Design the inner side of two ball turns for a rail guide block; 400,000 are needed a year. It lies between a flat steel end face and a plastic cap, in a half-round seat of 3.5 mm radius and 12 mm length, with a 1.2 mm socket at mid-length that reaches 5.3 mm from the steel. Two rows of 3.5 mm balls, 3.2 mm either side of mid-length, swing round the seat's axis on a 3.5 mm radius at up to 1 m/s; grease arrives on the axis through a channel 1.4 mm wide, at one end in half the places and at the other end in the rest, and must reach both rows equally. The side of the rail's head passes 3 mm from the axis.

The piece has to guide sliding balls and fill a small half-round seat, which suits moulded acetal. Its flat back is the parting face, so no parting line runs along the ball channels.

It is a half cylinder of 3.5 mm radius, 11.8 mm long for 0.1 mm of play at each end. Two round channels, cut for a 3.8 mm passage, leave a core of 1.6 mm radius for the balls to turn about. On the rail's side it is cut back to clear the head by 0.3 mm.

A 1.28 mm peg presses into the 1.2 mm socket and holds the guide over its balls until the steel closes the seat.

A groove runs the full length of the back, so grease may arrive at either end. At mid-length it turns aside and forks into two equal branches 0.6 mm deep, so neither row has the shorter way. The groove itself stays inside the core and opens into no ball channel.

CAD program (OpenSCAD, mm):

```openscad
// Return guide. The inner side of two turns; pressed into the cap, with its back flush on the body's end

$fn = 96;

RAIL_X = 10;
RAIL_TOP_Z = 17.5;
RAIL_CHAMFER = 2.8;
WAIST_X = 6.7;
WAIST_LOW_Z = 7.3;
HEAD_Z = 13.9;  // middle of the rail's head, midway between the ball rows
RAIL_GAP = 0.3;
ROW_X = 9.5;
ROW_RISE = 3.2;
TURN_R = 3.5;
PASSAGE_D = 3.8;
TURN_X = ROW_X + TURN_R;
LEAD_IN = 0.2;  // chamfer on the peg's tip
GREASE_W = 1.4;
BRANCH_X = 2.2;  // the fork in a guide's back that feeds both turns alike
BRANCH_W = 1;
BRANCH_DEEP = 0.6;
GUIDE_L = 12;
GUIDE_PLAY = 0.1;
PEG_D = 1.28;
PEG_L = 1.5;
eps = 0.01;

// A closed outline from its right half, given from the bottom upward.
function symmetric(half) =
    concat(half, [for (i = [len(half) - 1 : -1 : 0]) [-half[i][0], half[i][1]]]);

// The rail's section, grown by gap.
module rail_section(gap) {
    neck = RAIL_X - WAIST_X;
    land = RAIL_TOP_Z - RAIL_CHAMFER - HEAD_Z;
    half = [
        [RAIL_X, -10],
        [RAIL_X, WAIST_LOW_Z - neck],
        [WAIST_X, WAIST_LOW_Z],
        [WAIST_X, HEAD_Z - land - neck],
        [RAIL_X, HEAD_Z - land],
        [RAIL_X, HEAD_Z + land],
        [RAIL_X - RAIL_CHAMFER, RAIL_TOP_Z]
    ];
    offset(delta = gap)
        polygon(symmetric(half));
}

// The two ball passages round one return guide, whose axis is y.
module turns() {
    rotate([90, 0, 0])
        for (y = [-ROW_RISE, ROW_RISE])
            rotate_extrude()
                translate([TURN_R, y])
                    circle(d = PASSAGE_D);
}

// Grease runs down a guide's back to midway between the rows, then aside and equally far to each turn.
module guide_grooves() {
    rotate([90, 0, 0])
        cylinder(d = GREASE_W, h = GUIDE_L - 2 * GUIDE_PLAY + 2 * eps, center = true);
    linear_extrude(2 * BRANCH_DEEP, center = true) {
        translate([0, -GREASE_W / 2])
            square([BRANCH_X, GREASE_W]);
        translate([BRANCH_X, 0])
            square([BRANCH_W, 2 * ROW_RISE], center = true);
    }
}

module half_round() {
    rotate([90, 0, 0])
        linear_extrude(GUIDE_L - 2 * GUIDE_PLAY, center = true)
            intersection() {
                circle(TURN_R);
                translate([-TURN_R - 1, 0])
                    square([2 * TURN_R + 2, TURN_R + 1]);
            }
}

module peg() {
    cylinder(d = PEG_D, h = TURN_R + PEG_L - LEAD_IN);
    translate([0, 0, TURN_R + PEG_L - LEAD_IN])
        cylinder(r1 = PEG_D / 2, r2 = PEG_D / 2 - LEAD_IN, h = LEAD_IN);
}

module guide() {
    difference() {
        union() {
            difference() {
                half_round();
                turns();
                translate([-TURN_X, -HEAD_Z, -eps])
                    linear_extrude(TURN_R + 2 * eps)
                        rail_section(RAIL_GAP);
            }
            peg();
        }
        guide_grooves();
    }
}

guide();
```
